A motion platform stands on a welded hexagonal base, and this beam closes one of its three short sides. At each end it meets a 100 mm square tube with 6 mm walls; the centre lines cross 248 mm either side of this beam's middle, and the frame turns 60 degrees there. A plate carrying two leg joints is welded on top, and a floor angle to the outer face, with two anchors 155 mm either side of the middle and 75 mm out from that face. A hard stop can lift the corner with about 88 kN. Up to four cables, 9 and 13 mm thick, are drawn through the base and round both bends, and someone must be able to guide them from below; this is done on trestles, before the base is set down. It stands indoors on a concrete floor; 120 are needed a year.

The beam continues its neighbours' section, 100 × 100 × 6 mm S235 tube, so walls meet walls at the welds and the cables have a clear way through. Sawing both ends at 30 degrees shares the 60 degree turn equally. The length is 496.5 mm on the centre line, longer on the outer face.

At each anchor the floor angle holds the beam down with 44 kN, 93 mm from the nearer end. Taken as simply supported, that bends the tube with 4.1 kN m, or 64 MPa on its section modulus of 64,300 mm³. The anchors lie 125 mm out from the tube's centre line, so each also twists its end of the tube with 5.5 kN m. That is 52 MPa of shear, and the pull itself adds 44 MPa in the outer wall: 96 MPa together. Beside a hand hole only half the underside is left, and the twist's shear there is about 100 MPa. S235 yields in shear at 136 MPa.

Two 50 mm holes in the underside, 240 mm from the middle, let fingers guide the cables at the bends. The mitre cuts across each hole, so the opening reaches about 32 mm back from the joint. The weld along the underside is interrupted there.

The model, in build123d:

```python
"""Corner beam."""

from math import radians, sqrt, tan
from build123d import *

BEAM, BEAM_WALL, BEAM_R, MITRE = 100, 6, 8, 30
SIDE = 995
CORNER = 1510
HAND_HOLE = 50
CORNER_HOLE_AT = 240
ROOT3 = sqrt(3)
DOWN = (Align.CENTER, Align.CENTER, Align.MAX)


def reach(here, there):
    """Half the length of a line, `here` from the centre, between its two neighbours at 60 degrees, `there` from the centre."""
    return (2 * there - here) / ROOT3


def below(points, z):
    """Places on a face that looks down; features go up from it."""
    return Locations(*[Location((x, y, z), (180, 0, 0)) for x, y in points])


def drilled(d, depth):
    Cylinder(d / 2, depth, align=DOWN, mode=Mode.SUBTRACT)


CORNER_BEAM = (2 * reach(CORNER - BEAM / 2, SIDE - BEAM / 2), MITRE)
CORNER_HOLES = [(-CORNER_HOLE_AT, 0), (CORNER_HOLE_AT, 0)]


def mitred_tube(length, mitre):
    with BuildSketch(Plane.YZ) as section:
        RectangleRounded(BEAM, BEAM, BEAM_R)
        RectangleRounded(BEAM - 2 * BEAM_WALL, BEAM - 2 * BEAM_WALL, BEAM_R - BEAM_WALL, mode=Mode.SUBTRACT)
    extrude(section.sketch, amount=length / 2 + BEAM, both=True)
    for end in (1, -1):
        split(bisect_by=Plane((end * length / 2, 0, 0), z_dir=(end, tan(radians(mitre)), 0)), keep=Keep.BOTTOM)


size = CORNER_BEAM
hole = HAND_HOLE
places = CORNER_HOLES

with BuildPart() as beam:
    mitred_tube(*size)
    with below(places, -BEAM / 2):
        drilled(hole, 2 * BEAM_WALL)

result = beam.part
```
